Rear cover for a servo motor's encoder, IP65 with a 1 mm rubber gasket. 40,000 a year.

Datum: housing's rear face and shaft axis, x sideways, y up, heights rearward. The housing there is 59 mm square with relieved corners.
- A round rim on the housing, 47.8 across and 4 high, can centre the cover.
- The encoder is 46 across; its tallest part ends at 20.9.
- M3 threads, 6.5 deep, for M3 x 10 screws with 0.7 washers, at (26.3, 16) and turned in steps of 90 degrees.
- The housing's own bolt heads, 5.8 across and 3.1 high, stand at (16, 26.3), likewise in fours. They lie outside the sealed room.
- The encoder socket is bonded on top: seat at y = 32, centre x = 9.6 and 12.3 behind the datum, turned 9 degrees. It has a flange of 22.8 x 18.2 and a plug of 19.6 x 16, 1 deep; its wires go down into the room.

The cover needs deep pockets, a sealing lip and a seat for the socket in one piece, so I mould it in PBT-GF30, with a slide from above for the pad and window.

It is 24 mm deep with a 2.2 end wall, which leaves 0.9 over the tallest part. The side walls are 2.4 and follow the screw scallops inside, so the room is a cross with rounded corners. Those corners just clear the housing's rim, by about 0.1 mm, and so centre the cover.

The gasket lies in a rebate 0.8 deep. The lip round it lands on the housing, so the squeeze is always a fifth, however hard the screws are pulled. The cover's screws sit on low ears 4 mm thick, and 5.3 mm of thread is left in the housing.

The housing's bolt heads get pockets 5.5 deep under the rim, outside the gasket. On top a pad rises to y = 32 with a recess of 19.8 x 16.2, 1.1 deep, in which the socket's plug is bonded.

The part in CadQuery (millimetres):

```python
"""Encoder cover. Z runs rearward along the shaft from the motor's mounting face, so the brief's datum lies at z = 92."""

import math
import cadquery as cq

FRAME = 60
RELIEF, RELIEF_R = 20, 4.75  # corner reliefs, for the heads of the mounting screws
EDGE_R = 1
HOUSING_REAR = 92
COVER_REAR = 116
HOUSING_DRAFT = 0.75
COVER_SCREW_AT = (26.3, 16)
M3_CLEAR = 3.4
PARTING = 53.7
COVER_DRAFT, COVER_WALL, COVER_END_WALL = 0.6, 2.4, 2.2
SCALLOP, SCALLOP_R = (22.2, 12.2), 3
EAR_T, TIE_POCKET, TIE_ROOF = 4, 5.5, 8
GASKET_GAP = 0.8
GASKET_LAP = 1
COVER_PAD, COVER_PAD_Y, COVER_PAD_R, COVER_PAD_FRONT = (-3.6, 21.6), (29.5, 32), (1.5, 5), 92.5
WINDOW, WINDOW_SHIFT, WINDOW_DEPTH = (14.5, 12.5), 1, 13
ENCODER_AT = (9.6, COVER_PAD_Y[1], 104.3, -9)
ENCODER_PLUG = (19.6, 16, 3, 1)


def tan(angle):
    return math.tan(math.radians(angle))


def polar(radius, angle):
    return radius * math.cos(math.radians(angle)), radius * math.sin(math.radians(angle))


def station(z):
    return cq.Workplane("XY", origin=(0, 0, z))


def seat(x, height, z, turn=0):
    """The plane on top of the motor on which a socket stands, facing into the motor."""
    along = polar(1, turn)
    return cq.Workplane(cq.Plane(origin=(x, height, z), xDir=(-along[0], 0, along[1]), normal=(0, -1, 0)))


def pinwheel(x, y):
    return [(x, y), (-y, x), (-x, -y), (y, -x)]


def rounded(width, depth, radius, at=((0, 0),)):
    return cq.Sketch().push(list(at)).rect(width, depth).reset().vertices().fillet(radius).reset()


def ruled(start, end, first, last):
    """A straight loft from one outline to another."""
    return station(start).placeSketch(first, last.moved(cq.Location((0, 0, end - start)))).loft(ruled=True)


def body_outline(inset=0):
    """The square body with its four corner reliefs."""
    side, relief = FRAME - 2 * inset, RELIEF - inset
    return (
        cq.Sketch()
        .rect(side, 2 * relief)
        .rect(2 * relief, side)
        .clean()
        .vertices()
        .filter(lambda v: max(abs(v.X), abs(v.Y)) < side / 2 - 0.01)
        .fillet(RELIEF_R + inset)
        .reset()
        .vertices()
        .filter(lambda v: max(abs(v.X), abs(v.Y)) > side / 2 - 0.01)
        .fillet(EDGE_R)
        .reset()
    )


def drafted_body(start, end, draft, inset=0):
    """A length of the body that narrows from start to end."""
    return ruled(start, end, body_outline(inset), body_outline(inset + abs(end - start) * tan(draft)))


def scallops(corners, grow=0):
    """The room for screw heads, open to the outside from these inner corners."""
    size = FRAME / 4
    centres = [tuple(math.copysign(abs(c) + size / 2, c) for c in corner) for corner in corners]
    return rounded(size + 2 * grow, size + 2 * grow, SCALLOP_R + grow, centres)


EAR_SCALLOPS, TIE_SCALLOPS = pinwheel(*SCALLOP), pinwheel(*SCALLOP[::-1])
COVER_INSET = (HOUSING_REAR - PARTING) * tan(HOUSING_DRAFT)


def gasket_seat(grow=0.15):
    """A rebate behind the cover's lip, which lands on the housing and limits the squeeze."""
    base = station(HOUSING_REAR)
    rebate = base.placeSketch(body_outline(COVER_INSET + GASKET_LAP - grow)).extrude(GASKET_GAP)
    for corners in (EAR_SCALLOPS, TIE_SCALLOPS):
        rebate = rebate.cut(
            station(HOUSING_REAR).placeSketch(scallops(corners, -GASKET_LAP - grow)).extrude(GASKET_GAP)
        )
    return rebate


def room_outline(z):
    """The inside of the cover follows its scallops at one wall's thickness."""
    wall = COVER_WALL + (z - HOUSING_REAR) * tan(COVER_DRAFT)
    square, arm = [2 * (size - wall) for size in SCALLOP]
    across = FRAME - 2 * (COVER_INSET + wall)
    return (
        cq.Sketch()
        .rect(square, square)
        .rect(across, arm)
        .rect(arm, across)
        .clean()
        .vertices()
        .filter(lambda v: abs(abs(v.X) + abs(v.Y) - (square + arm) / 2) < 0.01)
        .fillet(SCALLOP_R + wall)
        .reset()
        .vertices()
        .filter(lambda v: min(abs(v.X), abs(v.Y)) > square / 2 - 0.01)
        .fillet(SCALLOP_R)
        .reset()
        .vertices()
        .filter(lambda v: max(abs(v.X), abs(v.Y)) > across / 2 - 0.01)
        .fillet(EDGE_R + 0.5)
        .reset()
    )


def cover_room():
    end = COVER_REAR - COVER_END_WALL
    return ruled(HOUSING_REAR, end, room_outline(HOUSING_REAR), room_outline(end))


def tie_pockets():
    """Under the cover's rim, for the heads of the tie bolts."""
    return station(HOUSING_REAR).placeSketch(scallops(TIE_SCALLOPS)).extrude(TIE_POCKET, taper=1)


def cover_window():
    """The seat of the encoder socket, and the way for its wires."""
    width, depth, radius, sunk = ENCODER_PLUG
    plug = seat(*ENCODER_AT).placeSketch(rounded(width + 0.2, depth + 0.2, radius)).extrude(sunk + 0.1)
    way = (
        seat(*ENCODER_AT)
        .placeSketch(rounded(*WINDOW, 2, [(0, -WINDOW_SHIFT)]))
        .extrude(WINDOW_DEPTH, taper=1.5)
    )
    return plug.union(way)


(left, right), (under, top) = COVER_PAD, COVER_PAD_Y
wall = RELIEF - COVER_INSET - 1

cover = drafted_body(HOUSING_REAR, COVER_REAR, COVER_DRAFT, COVER_INSET)
for z, corners in ((HOUSING_REAR + EAR_T, EAR_SCALLOPS), (HOUSING_REAR + TIE_ROOF, TIE_SCALLOPS[1:])):
    cover = cover.cut(
        station(z).placeSketch(scallops(corners)).extrude(COVER_REAR - HOUSING_REAR, taper=-COVER_DRAFT)
    )
cover = cover.cut(tie_pockets())

# the socket's pad, and the bracket under its overhang
pad = (
    cq.Workplane("XZ", origin=(0, top, 0))
    .moveTo(left, COVER_PAD_FRONT)
    .rect(right - left, COVER_REAR - COVER_PAD_FRONT, centered=False)
    .extrude(top - under)
    .edges("<X and <Z")
    .fillet(COVER_PAD_R[0])
    .edges(">X and <Z")
    .fillet(COVER_PAD_R[1])
)
root = (
    cq.Workplane("XZ", origin=(0, under, 0))
    .polyline(
        [
            (left, COVER_PAD_FRONT),
            (SCALLOP[1], COVER_PAD_FRONT),
            (SCALLOP[1], HOUSING_REAR + TIE_POCKET),
            (wall, HOUSING_REAR + TIE_POCKET),
            (wall, COVER_REAR),
            (left, COVER_REAR),
        ]
    )
    .close()
    .extrude(EDGE_R)
    .edges("<X and <Z")
    .fillet(COVER_PAD_R[0])
)


def bracket_outline(lift):
    corner = (wall, under)
    return cq.Sketch().polygon([corner, (wall, under - (right - wall) + lift), (right - lift, under), corner])


bracket = ruled(HOUSING_REAR + TIE_POCKET, COVER_REAR, bracket_outline(0), bracket_outline(0.3))
cover = cover.union(pad).union(root).union(bracket)

cover = cover.cut(cover_room()).cut(cover_window()).cut(gasket_seat())
cover = cover.cut(
    station(HOUSING_REAR).pushPoints(pinwheel(*COVER_SCREW_AT)).circle(M3_CLEAR / 2).extrude(EAR_T)
)

result = cover
```
